Motor torque enters a gearbox through this hub: 28.8 N m steady, 57.5 in a stop, up to 4,000 rpm. The datum is the front of its 30 x 55 x 13 bearing, positive toward the motor; a 30 x 1.5 circlip follows the bearing. In front, a hardened sun pinion with a 16.03 mm shank, 15 mm long, is pressed in, its teeth ending at -12.7. A hard straight knurl on the shank, 16.3 mm over its crests, from -10.2 to -5.2, cuts its own splines in the hub and carries the torque. Planet-pin circlips leave a 25.1 mm circle free up to -10.1, and a bore circlip leaves 44 mm just before the bearing. Behind, a plain 19 mm motor shaft reaches in to 3.3. A ring with a 24 mm bore, 16 mm wide, from 21 to 37, squeezes the hub onto that shaft; a 3 mm pin at 29 reaches in to 10 mm radius and keeps the slack ring in place. The maker needs 1,500 a year.

Sun, bearing and motor shaft must run on one axis, so a single piece holds all three, with both bores and the journal made in one chucking. Tempered 42CrMo4 is soft enough for the sun's hard shank to bite, yet springy enough for clamping.

The nose is 24 mm, passing 0.55 mm inside the pin circlips. A 36 mm shoulder stops the bearing on a 30.006 mm journal. The 16 mm bore runs into a 19.03 mm one, 35 mm deep, which the motor shaft enters by hand, stopping 1.3 mm short of its end.

At the rear, a sleeve of 23.97 mm has walls 2.5 mm thick. Two crossing 1.5 mm cuts, 19.5 mm long, split it into four fingers that close easily. They start behind the bearing, and are cut last, so that the hub is ground while it is still round. A 3.5 mm radial hole takes the pin loosely, so the ring can still close.

CAD program (FreeCAD, mm):

```python
"""Input hub. Takes the sun's shank in its nose, and the motor shaft in a slit sleeve at the other end.

The bearing's front, the brief's datum, is at z = 87 here; +Z runs toward the motor and +X is up.
"""

import math
import FreeCAD as App
import Part
from FreeCAD import Vector

LEAD = 0.5  # lead-in chamfer of shaft ends, spigots and seats
BREAK = 0.2  # edge break
ROOT = 0.4
RELIEF_W, RELIEF_DEEP, RELIEF_R, RELIEF_RAMP = 2.5, 0.3, 0.6, 15  # undercut DIN 509 E beside ground seats
JOURNAL_FIT = 0.006  # the middle of k5
SLIP_FIT = 0.03  # centring seats that go together by hand, and the hub's sleeve in the clamp ring
IN_BEARING_BORE = 30  # 6006-2RS C4
CARRIER_BEARING_WIDTH = IN_BEARING_WIDTH = 13
HUB_CLIP_GROOVE, HUB_CLIP_SLOT = 28.6, 1.6  # DIN 471: diameter and width of its groove
WASHER_T = 1.2  # hardened support washer, form S
PLANET_W = 16
SUN_W = 18
CARRIER_BEARING_AT = 28
SHOULDER_AT = CARRIER_BEARING_AT + CARRIER_BEARING_WIDTH
CARRIER_AT = SHOULDER_AT + 1
CARRIER_T = 14
CARRIER_BACK_AT = CARRIER_AT + CARRIER_T
PLANET_PLAY = 0.1  # to each washer
PLANET_AT = CARRIER_BACK_AT + WASHER_T + PLANET_PLAY
IN_BEARING_AT = 87
IN_BEARING_END_AT = IN_BEARING_AT + IN_BEARING_WIDTH
TEETH_AT = PLANET_AT - (SUN_W - PLANET_W) / 2
HUB_AT, HUB_END_AT = TEETH_AT + SUN_W, 124  # the sun's teeth stop against the hub
SHANK_D = 16
NOSE_D, HUB_SHOULDER_D, HUB_SHOULDER_AT = 24, 36, IN_BEARING_AT - 4  # the nose runs between the planet pins
JOURNAL_END_AT, HUB_NECK_D, SLEEVE_D = IN_BEARING_END_AT + 4, 26, 24
MOTOR_SHAFT_D, MOTOR_BORE_DEEP = 19, 35  # takes an IEC 60072 shaft end 19 x 40
MOTOR_BORE_D = MOTOR_SHAFT_D + 0.03  # F7: the shaft slides in by hand
MOTOR_BORE_AT = HUB_END_AT - MOTOR_BORE_DEEP
SLIT_W, SLIT_AT = 1.5, JOURNAL_END_AT + 0.5  # two crossing cuts leave four fingers
CLAMP_W = 16
CLAMP_AT = HUB_END_AT - CLAMP_W
CLAMP_SCREW_AT = CLAMP_AT + CLAMP_W / 2
CLAMP_PIN_FREE_D = 3.5


def corner(d, z, chamfer=0, radius=0):
    """A corner of a half section; one with a chamfer or a radius is square."""
    return Vector(d / 2, 0, z), chamfer, radius


def half_section(*corners):
    """The face that a turned piece is revolved from; a corner is a diameter and a station."""
    edges, ends = [], []
    for i, (point, chamfer, radius) in enumerate(corners):
        before = (corners[i - 1][0] - point).normalize()
        after = (corners[(i + 1) % len(corners)][0] - point).normalize()
        size = chamfer or radius
        start, end = point + before * size, point + after * size
        if ends:
            edges.append(Part.makeLine(ends[-1][1], start))
        if chamfer:
            edges.append(Part.makeLine(start, end))
        elif radius:
            middle = point + (before + after) * (radius * (1 - math.sqrt(0.5)))
            edges.append(Part.Arc(start, middle, end).toShape())
        ends.append((start, end))
    edges.append(Part.makeLine(ends[-1][1], ends[0][0]))
    return Part.Face(Part.Wire(edges))


def turned(section):
    """The solid of a half section, turned about Z."""
    return section.revolve(Vector(0, 0, 0), Vector(0, 0, 1), 360)


def groove(inner_d, outer_d, at, width):
    """The half section of a turned groove from the station at toward the motor."""
    return half_section(corner(inner_d, at), corner(outer_d, at), corner(outer_d, at + width), corner(inner_d, at + width))


def undercut(seat_d, shoulder_at, way):
    """The corners from a shoulder to its seat, which lies on the side way (1 or -1) along Z."""
    floor_d, ramp = seat_d - 2 * RELIEF_DEEP, RELIEF_DEEP / math.tan(math.radians(RELIEF_RAMP))
    return [corner(floor_d, shoulder_at, radius=RELIEF_R), corner(floor_d, shoulder_at + way * (RELIEF_W - ramp)), corner(seat_d, shoulder_at + way * RELIEF_W)]


journal, sleeve = IN_BEARING_BORE + JOURNAL_FIT, SLEEVE_D - SLIP_FIT
hub = turned(half_section(
    corner(SHANK_D, HUB_AT, chamfer=LEAD), corner(NOSE_D, HUB_AT, chamfer=LEAD), corner(NOSE_D, HUB_SHOULDER_AT, radius=ROOT),
    corner(HUB_SHOULDER_D, HUB_SHOULDER_AT, chamfer=LEAD), corner(HUB_SHOULDER_D, IN_BEARING_AT, chamfer=BREAK),
    *undercut(journal, IN_BEARING_AT, 1), corner(journal, JOURNAL_END_AT, chamfer=LEAD), corner(HUB_NECK_D, JOURNAL_END_AT, radius=ROOT),
    corner(HUB_NECK_D, CLAMP_AT), corner(sleeve, CLAMP_AT, radius=ROOT), corner(sleeve, HUB_END_AT, chamfer=LEAD),
    corner(MOTOR_BORE_D, HUB_END_AT, chamfer=LEAD), corner(MOTOR_BORE_D, MOTOR_BORE_AT), corner(SHANK_D, MOTOR_BORE_AT)))
hub = hub.cut(turned(groove(MOTOR_SHAFT_D, MOTOR_SHAFT_D + 2 * RELIEF_DEEP, MOTOR_BORE_AT, RELIEF_W)))
hub = hub.cut(turned(groove(HUB_CLIP_GROOVE, journal, IN_BEARING_END_AT, HUB_CLIP_SLOT)))
hub = hub.cut(Part.makeCylinder(CLAMP_PIN_FREE_D / 2, SLEEVE_D / 2, Vector(SLEEVE_D / 2, 0, CLAMP_SCREW_AT), Vector(-1, 0, 0)))
for length, width in ((SLIT_W, HUB_SHOULDER_D), (HUB_SHOULDER_D, SLIT_W)):
    hub = hub.cut(Part.makeBox(length, width, HUB_END_AT - SLIT_AT, Vector(-length / 2, -width / 2, SLIT_AT)))

result = hub.removeSplitter()
Part.show(result)
```
